The electronics box on our stacker is open at the rear and needs a removable cover that also serves as the control panel. Yearly need: 300.

Datum: middle of the opening, in the plane of the box's rear edges. The box is 650 wide outside; floor and roof stand out past the opening and leave 282 between them. Each side wall has three M4 threads, 12 ahead of the datum plane, at z = -115, 0 and 115. Their inserts stand 1 proud.

The cover carries a display with a body of 180 x 120 centred at z = 10 and M4 screws at x = +-100, 50 above and below its middle. A 22 mm push button sits at (165, -20), and a 16 mm socket at (-165, -20). Electronics inside give off about 80 W; air enters through the floor. Staff lean on it and press the screen.

People press on this cover, so a flat sheet held at its edges would drum. I bend all four sides forward to make a shallow tray in 2 mm DC01, laser-cut and powder-coated.

The side flanges reach 24 past the face's inner side and wrap round the box. They stiffen only the face's short sides, and take the six M4 screws from the side, which leaves the panel clear. They are 653 apart inside, as the width over the inserts that stand 1 proud is 652. Flanges 652 apart would leave nothing for the powder coat, about 0.1 on each flange, or for the bends' tolerance. At 653 the coat takes 0.2, and 0.8 is left for the bends. The height is 281, with 0.5 free at top and bottom.

With side flanges alone, the face would be too weak to lean on. It spans 653 between them, and with its top and bottom edges free 100 N in the middle would bend it by 4 if the sides are held rigid and by 15 if they can turn, even without the display's cut-out. So top and bottom have flanges too, bent forward within the height of 281, 20 deep overall and 640 long, so that they pass between the box's side walls. The same push then bends the face by about 1.2, again without the cut-out: the flanges sag by 0.3, and the sheet between them gives another 0.9. A notch 4.5 wide at each corner parts their bends from those of the sides.

The display's cut-out is 182 x 122, 1 larger all round. The button gets a 22.3 hole and the socket 16.2.

Warm air has to leave high up. Two groups of four slots, 110 x 4, lie at z = 95 on either side, above the controls and clear of the display. All openings are cut in the same laser pass as the outline.

The part in CadQuery (millimetres):

```python
"""Box door. Its outer face lies on y = 0, which is 4 behind the brief's datum plane. Heights are those on the truck: the opening's middle is at z = 1490"""

import math
import cadquery as cq

SIDES = (-1, 1)
CLEAR = {3: 3.4, 4: 4.5, 5: 5.5, 6: 6.6, 8: 9, 10: 11, 12: 13.5}  # ISO 273 medium
RIVET_HEAD = 1
DOOR_PLAY = 0.5  # between each side flange and the inserts' heads, for powder coat and bending tolerance
LIP_L, LIP_D = 640, 20  # flanges at top and bottom, which pass between the box's side walls
BOX_W, BOX_Y, BOX_Z, BOX_T, FLOOR_T, ROOF_T = 650, (190, 340), (1345, 1635), 2, 4, 4
DOOR_SCREW_Y, DOOR_SCREW_Z = 326, (1375, 1490, 1605)
DISPLAY_Z, DISPLAY, DISPLAY_SCREWS = 1500, (180, 120), (200, 100)
RESET_BUTTON, PENDANT = (165, 1470), (-165, 1470)


def flange(width, t, r, length, corner):
    """A bend and its plain flange, with that much flat. The bend begins at x = 0 and the width is centred along z."""
    s, c = math.sin(math.pi / 4), math.cos(math.pi / 4)
    outer = r + t
    return (
        cq.Workplane("XY", origin=(0, 0, -width / 2))
        .moveTo(0, 0)
        .threePointArc((outer * s, outer * c - outer), (outer, -outer))
        .lineTo(outer, -outer - length)
        .lineTo(r, -outer - length)
        .lineTo(r, -outer)
        .threePointArc((r * s, r * c - outer), (0, -t))
        .close()
        .extrude(width)
        .edges("|X and <Y")
        .fillet(corner)
    )


SHELL_Z = (BOX_Z[0] + FLOOR_T, BOX_Z[1] - ROOF_T)

half, z0, z1 = BOX_W / 2 + RIVET_HEAD + DOOR_PLAY - BOX_T, SHELL_Z[0] + 0.5, SHELL_Z[1] - 0.5
low, high = z0 + 2 * BOX_T, z1 - 2 * BOX_T  # where the bends at top and bottom begin
middle = (z0 + z1) / 2

door = cq.Workplane("XZ").moveTo(0, middle).rect(2 * half, high - low).extrude(BOX_T)

side = flange(z1 - z0, BOX_T, BOX_T, 22, 4)
for x, angle in ((half, 0), (-half, 180)):
    door = door.union(side.rotate((0, 0, 0), (0, 1, 0), angle).translate((x, 0, middle)))

lip = flange(LIP_L, BOX_T, BOX_T, LIP_D - 2 * BOX_T, 4)
for z, angle in ((high, -90), (low, 90)):  # they stiffen the long span that people lean on
    door = door.union(lip.rotate((0, 0, 0), (0, 1, 0), angle).translate((0, 0, z)))

window = (
    cq.Workplane("XZ")
    .moveTo(0, DISPLAY_Z)
    .rect(DISPLAY[0] + 2, DISPLAY[1] + 2)
    .extrude(BOX_T)
    .edges("|Y")
    .fillet(2)
)
display_screws = (
    cq.Workplane("XZ")
    .pushPoints([(i * DISPLAY_SCREWS[0] / 2, DISPLAY_Z + j * DISPLAY_SCREWS[1] / 2) for i in SIDES for j in SIDES])
    .circle(CLEAR[4] / 2)
    .extrude(BOX_T)
)
reset_button = cq.Workplane("XZ").moveTo(*RESET_BUTTON).circle(22.3 / 2).extrude(BOX_T)
pendant = cq.Workplane("XZ").moveTo(*PENDANT).circle(16.2 / 2).extrude(BOX_T)
door_screws = (
    cq.Workplane("YZ")
    .pushPoints([(DOOR_SCREW_Y - BOX_Y[1] - BOX_T, z) for z in DOOR_SCREW_Z])
    .circle(CLEAR[4] / 2)
    .extrude(BOX_W, both=True)
)
vents = (
    cq.Workplane("XZ")
    .pushPoints([(x, 1585 + 12 * i) for x in (-210, 210) for i in (-1.5, -0.5, 0.5, 1.5)])
    .slot2D(110, 4)
    .extrude(BOX_T)
)

result = door.cut(window).cut(display_screws).cut(reset_button).cut(pendant).cut(door_screws).cut(vents)
```
